Here is the fixed jaw of an eyelash curler. Its hollow side rests on the eyelid, and its lower edge presses the lashes into a soft pad.

Datum is the upright axis of the lash curve, at the height of the lower edge in the middle. The pad's centreline has a 17.1 mm radius. Its top drops toward both ends in a plane tilted 23°, and the edge must follow it. Two posts carry the part at ±60° from the middle. Each offers a seat 2 mm wide that faces the axis at 17.5 mm radius, from a small ledge at z -3.8 up to z +2.5.

The pad pushes up with 38 N, spread along the edge. Nothing may stand out on the eyelid side, and no edge there may feel sharp. It will be washed often. Make it for 300,000 a year.

An upright band loaded on its edge is stiff for little metal. At 0.8 mm thick and 6 mm high, taken as a straight beam between the posts, it sees about 31 MPa at 38 N. Its curve adds some twist, still far below yield. Stainless 304 sheet needs no plating, which could wear off near the eye.

The band is curved at 17.1 mm, and its lower edge drops 3.6 mm from the middle to the posts, as the pad does. That edge has 0.25 mm radii on both sides, to press the lashes without cutting them.

The top 1.6 mm flares outward by up to 34°, which turns the upper rim away from the lid. The flare fades out between 44° and 56°, so the ends lie flat on the post seats. They run on to 64° and have 0.8 mm corners. Resistance welding there leaves no fastener on the hollow side. Blanking, one forming stage, a trim and a strike that coins the rounds make the shape, and polishing finishes it.

On the hollow side, the edges along the upper rim and round both ends have a 0.25 mm radius, like the lower edge. Left as trimmed, they would be square near the posts and could scratch the lid. At the ends, the rounds meet the hollow face at a blunt angle, over 140°, which polishing blends.

The part in CadQuery (millimetres):

```python
"""Upper plate."""

import cadquery as cq
from math import cos, radians, sin, tan

JAW_R = 17.1
JAW_TILT = 23
PLATE_T = 0.8
PLATE_H, PLATE_ANGLE = 6, 64
LASH_R, CORNER_R = 0.25, 0.8  # the lash edge, and the corners on the eye side
EDGE_R = 0.25  # the hollow side's edges, along the upper rim and round both ends
TRIM_ANGLE, TRIM_END, TRIM_W, TRIM_PLAY = 62, 0.58, 1.4, 0.02  # each end's trim: where it is square to the plate, the end beyond that, its width, and its play behind the hollow face
LIP_H, LIP_ANGLE, LIP_FADE = 1.6, 34, (44, 56)
LIP_WEIGHT, LIP_STEPS = 5, 20  # how far the lip's rounded end is drawn into its corner, and the points along it
SIDES = (1, -1)
FALL = tan(radians(JAW_TILT))


def jaw_plane(angle):
    """An upright section through the jaws: x outward, y up."""
    out = cq.Vector(-cos(angle), sin(angle), 0)
    origin = out * JAW_R - cq.Vector(0, 0, FALL * JAW_R * (1 - cos(angle)))
    return cq.Plane(origin=origin, xDir=out, normal=cq.Vector(out.y, -out.x, 0))


def plate_face(angle):
    """Tangent to the plate's middle surface, half way up: y up, z outward."""
    plane = jaw_plane(radians(angle))
    return cq.Plane(origin=plane.origin + cq.Vector(0, 0, PLATE_H / 2), xDir=plane.zDir * -1, normal=plane.xDir)


def plate_line(angle, off):
    """The plate's profile, off from its middle surface: foot, then root, middle and end of the lip, which runs out toward the posts."""
    share = max(0, min(1, (LIP_FADE[1] - abs(angle)) / (LIP_FADE[1] - LIP_FADE[0])))
    flare = radians(1 + (LIP_ANGLE - 1) * share**2 * (3 - 2 * share))
    r, root = LIP_H / sin(flare), PLATE_H - LIP_H
    return [(off, 0)] + [(r - (r - off) * cos(a), root + (r - off) * sin(a)) for a in (0, flare / 2, flare)]


def lip_curve(start, corner, end):
    """Points, end tangents and parameters of the conic that rounds the lip's end."""
    points, parameters = [], [i / LIP_STEPS for i in range(LIP_STEPS + 1)]
    for t in parameters:
        a, b, c = (1 - t) ** 2, 2 * LIP_WEIGHT * t * (1 - t), t**2
        points.append(tuple((a * p + b * q + c * s) / (a + b + c) for p, q, s in zip(start, corner, end)))
    tangents = [
        tuple(2 * LIP_WEIGHT * (q - p) for p, q in zip(start, corner)),
        tuple(2 * LIP_WEIGHT * (s - q) for q, s in zip(corner, end)),
    ]
    return points, tangents, parameters


def rim_round(inner):
    """The round from the lip's end to its hollow face: start, middle and end."""
    (x, y), (tip_x, tip_y) = inner[1], inner[-1]
    r = ((tip_x - x) ** 2 + (tip_y - y) ** 2) / (2 * (tip_x - x))  # of the lip's hollow face
    s = (tip_y - y - EDGE_R) / (r - EDGE_R)
    c, m = (1 - s**2) ** 0.5, (2 + 2 * s) ** 0.5
    mid_x, mid_y = x + r - (r - EDGE_R) * c, tip_y - EDGE_R
    return [(mid_x + EDGE_R * p, mid_y + EDGE_R * q) for p, q in ((0, 1), (-c / m, (1 + s) / m), (-c, s))]


def plate_section(angle):
    """The plate's closed outline at an angle, with the lash edge and the rim's hollow side rounded."""
    outer, inner = plate_line(angle, PLATE_T / 2), plate_line(angle, -PLATE_T / 2)
    rim = rim_round(inner)
    points, tangents, parameters = lip_curve(outer[-1], (outer[-1][0], rim[0][1]), rim[0])
    return (
        cq.Workplane(jaw_plane(radians(angle)))
        .moveTo(inner[0][0] + LASH_R, 0)
        .lineTo(outer[0][0] - LASH_R, 0)
        .tangentArcPoint((outer[0][0], LASH_R), relative=False)
        .lineTo(*outer[1])
        .threePointArc(outer[2], outer[3])
        .spline(points[1:], tangents=tangents, parameters=parameters, scale=False, includeCurrent=True)
        .threePointArc(rim[1], rim[2])
        .threePointArc(inner[2], inner[1])
        .lineTo(inner[0][0], LASH_R)
        .tangentArcPoint((inner[0][0] + LASH_R, 0), relative=False)
        .close()
        .val()
    )


sections = [plate_section(angle) for angle in range(-PLATE_ANGLE, PLATE_ANGLE + 1, 4)]
plate = cq.Workplane(obj=cq.Solid.makeLoft(sections))

# Rounded corners at both ends, with their edges rounded on the hollow side
slope = FALL * sin(radians(TRIM_ANGLE))
for side in SIDES:
    outline = [
        (side * x, y * (PLATE_H + LASH_R / 2) / 2 + slope * x)
        for x, y in ((-TRIM_END, -1), (PLATE_H, -1), (PLATE_H, 1), (-TRIM_END, 1))
    ][::side]
    kept = cq.Sketch().polygon(outline + outline[:1]).vertices().fillet(CORNER_R)
    base = cq.Workplane(plate_face(side * TRIM_ANGLE))
    body = base.workplane(offset=-PLATE_T / 2 - TRIM_PLAY).placeSketch(kept).extrude(2 * PLATE_T)
    body = body.faces(cq.DirectionMinMaxSelector(base.plane.zDir, False)).edges().fillet(EDGE_R)
    corners = base.workplane(offset=-PLATE_T).rect(TRIM_W, 2 * PLATE_H).extrude(2 * PLATE_T)
    corners = corners.cut(body)
    plate = plate.cut(corners)

result = plate
```
